A pallet deck's base hangs from a 120 mm square post by a pair of splayed members; we need 240 of them a year. Take the post's centreline and the base's underside as datum: the member's outer face passes the post's lower end 60 mm out and 1,090 mm up, and reaches 393 mm out at the underside. There a cross tube, 120 mm wide along the rail and 60 mm high, fits between the two. As a pallet leaves the deck, each carries up to 7 kN of upright pull, and about 0.7 kNm of bending across the rail at its upper end. A cable of up to 11 mm comes down inside from the post, and must leave toward the middle about 800 mm up.

The geometry gives the angle: atan(333/1,090) = 17°. The cable wants a hollow member, and both neighbours are 120 mm wide along the rail, so a 120 x 50 x 3 mm tube in S235 meets them flush. At this slope it is 52 mm across, so two fit side by side under the post.

Pull is no problem: 7 kN / cos 17° over about 840 mm² at the cable hole is 9 MPa. The bending counts for more: 0.7 kNm over about 17,000 mm³ is 41 MPa at the upper end.

Both ends are sawn at 17° to lie level, parallel to each other, 1,140 mm apart along the tube. That is a single saw setting. The ends are brushed to a 0.3 mm radius.

One 40 mm hole in the inner face, 830 mm up the tube, takes a rubber grommet. Every piece has it, though a cable may use only some, so there is one pattern for all positions.

The part in FreeCAD (millimetres):

```python
"""Leg."""

import math

import FreeCAD as App
import Part
from FreeCAD import Vector

POST_FOOT = 1275
LEG = (120, 50, 3, 6)  # EN 10219 hollow section: w, h, wall, r
LEG_ANGLE, BASE_Z = 17, 185
LEG_COS = math.cos(math.radians(LEG_ANGLE))
LEG_L, LEG_HOLE_AT = (POST_FOOT - BASE_Z) / LEG_COS, 830
EDGE_BREAK = 0.3  # on cut edges that hands meet, where a piece is too large to tumble


def rounded_rectangle(w, h, r, z):
    x, y = w / 2, h / 2
    k = r * (1 - math.sqrt(0.5))  # from the sharp corner to the middle of its arc, along each side
    curves = [
        Part.LineSegment(Vector(-x + r, -y, z), Vector(x - r, -y, z)),
        Part.Arc(Vector(x - r, -y, z), Vector(x - k, -y + k, z), Vector(x, -y + r, z)),
        Part.LineSegment(Vector(x, -y + r, z), Vector(x, y - r, z)),
        Part.Arc(Vector(x, y - r, z), Vector(x - k, y - k, z), Vector(x - r, y, z)),
        Part.LineSegment(Vector(x - r, y, z), Vector(-x + r, y, z)),
        Part.Arc(Vector(-x + r, y, z), Vector(-x + k, y - k, z), Vector(-x, y - r, z)),
        Part.LineSegment(Vector(-x, y - r, z), Vector(-x, -y + r, z)),
        Part.Arc(Vector(-x, -y + r, z), Vector(-x + k, -y + k, z), Vector(-x + r, -y, z)),
    ]
    return Part.Face(Part.Wire([curve.toShape() for curve in curves]))


def hollow_section(tube, z, length):
    w, h, wall, r = tube
    outer = rounded_rectangle(w, h, r, z).extrude(Vector(0, 0, length))
    inner = rounded_rectangle(w - 2 * wall, h - 2 * wall, r - wall, z).extrude(Vector(0, 0, length))
    return outer.cut(inner)


def break_ends(tube):
    """Breaks both sawn ends of a tube, inside and out."""
    edges = [edge for end in tube.Faces if len(end.Wires) == 2 for edge in end.Edges]
    return tube.makeFillet(EDGE_BREAK, edges)


def mitred(tube, start, end, start_angle, end_angle):
    """A tube along Z whose ends rise toward +Y by their angles."""
    w, h = tube[:2]
    start_rise = h * math.tan(math.radians(start_angle))
    end_rise = h * math.tan(math.radians(end_angle))
    side = Part.makePolygon([
        Vector(-w, -h, start - start_rise),
        Vector(-w, h, start + start_rise),
        Vector(-w, h, end + end_rise),
        Vector(-w, -h, end - end_rise),
        Vector(-w, -h, start - start_rise),
    ])
    between = Part.Face(side).extrude(Vector(2 * w, 0, 0))
    return hollow_section(tube, start - h, end - start + 2 * h).common(between).Solids[0]


def make_leg():
    """Z runs up along the tube from the middle of its lower end, not from the post's centreline; +Y is its inner face."""
    w, h, wall, r = LEG
    leg = break_ends(mitred(LEG, 0, LEG_L, LEG_ANGLE, LEG_ANGLE))
    # cable way; its rubber grommet sits on the paint
    hole = Part.makeCylinder(40 / 2, wall + 2, Vector(0, h / 2 + 1, LEG_HOLE_AT), Vector(0, -1, 0))
    return leg.cut(hole)


result = make_leg()
Part.show(result)
```
